This gear turns a robot's turret and is also the floor on which its top module stands. Angles run anticlockwise from the robot's left, seen from above; radii from the pan axis.

- Below: a bearing ring, 276 to 300 mm in diameter, with M5 threads at radius 143 (50, 130, 230, 310 degrees) and 5 mm pins at radius 144 (10, 190).
- Drive: a 32-tooth pinion, module 1.25, 172.8 mm away, of which 0.3 is play.
- Above: six 10-32 studs at radius 115, from 30 degrees in steps of 60; a cam with M4 screws at radius 137 (250, 290).
- Underneath: a stop dog on an M8 screw, radius 115, 250 degrees.

Cables pass the middle; keep 180 mm open. Normal tooth load is 275 N at most. If a limit switch fails, the dog's blow may put 1,400 N on a tooth. Open, indoors, one a year.

The centre distance fixes the teeth: 2 x 172.5 / 1.25 − 32 = 244, on a 305 mm pitch circle.

The blow decides the material. On a 6.35 mm face, with a form factor of 0.47, 1,400 N gives 1,400 / (6.35 x 1.25 x 0.47) = 375 MPa. That would bend teeth of 6061; 7075-T6 takes it. The everyday 275 N makes only 74 MPa.

The blank is laser cut from plate, drilled, then hobbed. Hard anodising, 25 µm, protects the open teeth from wear.

A 200 mm bore leaves the cables free and keeps 12.4 mm of metal inside the stud holes. Eighteen 24 mm windows at radius 130 save about 145 g. They stand every 20 degrees from zero, so every screw, stud and pin falls midway between two of them. The cam's holes are tapped M4; the rest are plain.

The model, in CadQuery:

```python
"""Turret gear."""

from math import acos, cos, degrees, radians, sin, tan
import cadquery as cq


def polar(r, angle):
    return r * cos(radians(angle)), r * sin(radians(angle))


def ring(r, count, first=0):
    return [polar(r, first + 360 * k / count) for k in range(count)]


THICK = 6.35
CLEAR = {2: 2.4, 3: 3.4, 4: 4.5, 5: 5.5, 6: 6.6, 8: 9}
UNF10_CLEAR = 5.2
OUTER_SCREWS = [polar(143, a) for a in (50, 130, 230, 310)]
OUTER_PINS = ring(144, 2, 10)
MODULE = 1.25
GEAR_TEETH = 244
BACKLASH = 0.12
GEAR_BORE = 200
GEAR_WINDOW = 24
GEAR_WINDOWS = ring(130, 18)
CAM_SCREWS = [polar(137, a) for a in (250, 290)]
DOG_R = 115
DOG_ANGLE = 250
DOG_AT = polar(DOG_R, DOG_ANGLE)
STUDS = ring(115, 6, 30)
CROSS_PIN = 5


def teeth(count):
    """The outline points of a wheel with straight 20 degree flanks and a tooth on +x."""
    pitch_r, pressure = MODULE * count / 2, radians(20)
    base_r, root_r, tip_r = pitch_r * cos(pressure), pitch_r - 1.25 * MODULE, pitch_r + MODULE

    def half_tooth(r):
        roll = acos(min(base_r / r, 1))
        return 90 / count - degrees(BACKLASH / 2 / pitch_r - (tan(pressure) - pressure) + tan(roll) - roll)

    points = []
    for k in range(count):
        for r, s in ((root_r, -1), (tip_r, -1), (tip_r, 1), (root_r, 1)):
            points.append(polar(r, 360 * k / count + s * half_tooth(r)))
    return points


GEAR_HOLES = [(GEAR_BORE, [(0, 0)]), (GEAR_WINDOW, GEAR_WINDOWS), (CLEAR[5], OUTER_SCREWS), (UNF10_CLEAR, STUDS), (4, CAM_SCREWS), (CROSS_PIN, OUTER_PINS), (CLEAR[8], [DOG_AT])]

profile = cq.Workplane("XY").polyline(teeth(GEAR_TEETH)).close()
for d, places in GEAR_HOLES:
    profile = profile.pushPoints(places).circle(d / 2)

result = profile.extrude(THICK)
```
